Two shafts in a robot's wrist are too far apart for their gears to meet. A gear between them, free on a fixed stud, is to carry the motion across.

1. The stud carries a sealed ball bearing of 12 mm bore, 28 mm outside diameter and 12 mm width. Its face against the stud's collar is the datum.
2. The driving gear has 27 teeth and its axis lies 54 mm from the stud. The driven gear has 17 teeth and lies 44 mm away on the opposite side; the three axes are in one line.
3. Both have straight teeth of module 2 and 20°, from 0 to 14 mm.
4. The tooth force reaches 382 N and reverses. The new gear turns at up to 3,060 rpm.
5. Each mesh has 0.1 mm of backlash, half from this gear.
6. The side walls stand 43 mm from the stud's axis. The space is greased.
7. Yearly need: 300.

Both centre distances ask for the same answer: 27 teeth of module 2, 58 mm over the tips.

I make the gear 12 mm wide, the width of its bearing. The outer ring is then supported over its full width. Both neighbours are wider, so the whole face works.

The bore is 27.98 mm, 0.02 mm under the bearing, which holds the ring without a key or circlip. From there to the 49 mm root circle is 10.5 mm of steel, stiff enough to keep the bore round.

Every tooth is pushed on one flank by the driver and on the other by the driven gear, so its root bends both ways each turn. At 382 N that is about 45 MPa. Case-hardened 16MnCr5 takes it easily and resists wear. The gear is turned and hobbed; bore and flanks are ground after hardening so that they run true to each other.

The part in CadQuery (millimetres):

```python
"""Idler gear."""

import math
import cadquery as cq

LEAD_IN = 0.5
TIGHT = 0.02
MODULE = 2
CROSS_TEETH = 27
SPUR_BACKLASH = 0.025
IDLER_FACE = 12
BEARINGS = {"6906": (30, 47, 9), "3006": (30, 55, 19), "6002": (15, 32, 9), "3001": (12, 28, 12), "6814": (70, 90, 10), "6818": (90, 115, 13),
            "6001": (12, 28, 8), "6201": (12, 32, 10), "6903": (17, 30, 7)}


def polar(radius, angle):
    return radius * math.cos(math.radians(angle)), radius * math.sin(math.radians(angle))


def half_gap(module, teeth, radius, backlash):
    """Half the angle between two involute flanks of 20 degrees, at that radius."""
    pitch, pressure = module * teeth / 2, math.radians(20)
    roll = math.acos(min(1, pitch * math.cos(pressure) / radius))
    return math.degrees((math.pi * module / 2 + backlash) / (2 * pitch) - math.tan(pressure) + pressure + math.tan(roll) - roll)


def tooth_gap(module, teeth, backlash, width):
    """One gap, about the x axis."""
    pitch = module * teeth / 2
    root, tip = pitch - 1.25 * module, pitch + 1.15 * module
    foot = max(root, pitch * math.cos(math.radians(20)))
    flank = [polar(r, half_gap(module, teeth, r, backlash)) for r in (foot, (3 * foot + 2 * tip) / 5, tip)]
    floor = polar(root, half_gap(module, teeth, foot, backlash))
    mirrored = [(x, -y) for x, y in flank]
    return (
        cq.Workplane("XY")
        .moveTo(*floor)
        .lineTo(*flank[0])
        .threePointArc(flank[1], flank[2])
        .lineTo(tip + module, 0)
        .lineTo(*mirrored[2])
        .threePointArc(mirrored[1], mirrored[0])
        .lineTo(floor[0], -floor[1])
        .close()
        .extrude(width)
    )


def tip_diameter(module, teeth):
    return module * (teeth + 2)


def spur_teeth(module, teeth, width):
    gap = tooth_gap(module, teeth, SPUR_BACKLASH * module, width).val()
    return (
        cq.Workplane("XY")
        .polarArray(0, 180 / teeth, 360, teeth)
        .eachpoint(lambda loc: gap.moved(loc))
    )


def wheel_blank(module, teeth, width, hole):
    return (
        cq.Workplane("XY")
        .circle(tip_diameter(module, teeth) / 2)
        .circle(hole / 2)
        .extrude(width)
        .edges("%CIRCLE")
        .chamfer(LEAD_IN)
    )


IDLER_BORE = BEARINGS["3001"][1] - TIGHT

gear = wheel_blank(MODULE, CROSS_TEETH, IDLER_FACE, IDLER_BORE)
gear = gear.cut(spur_teeth(MODULE, CROSS_TEETH, IDLER_FACE))

result = gear
```
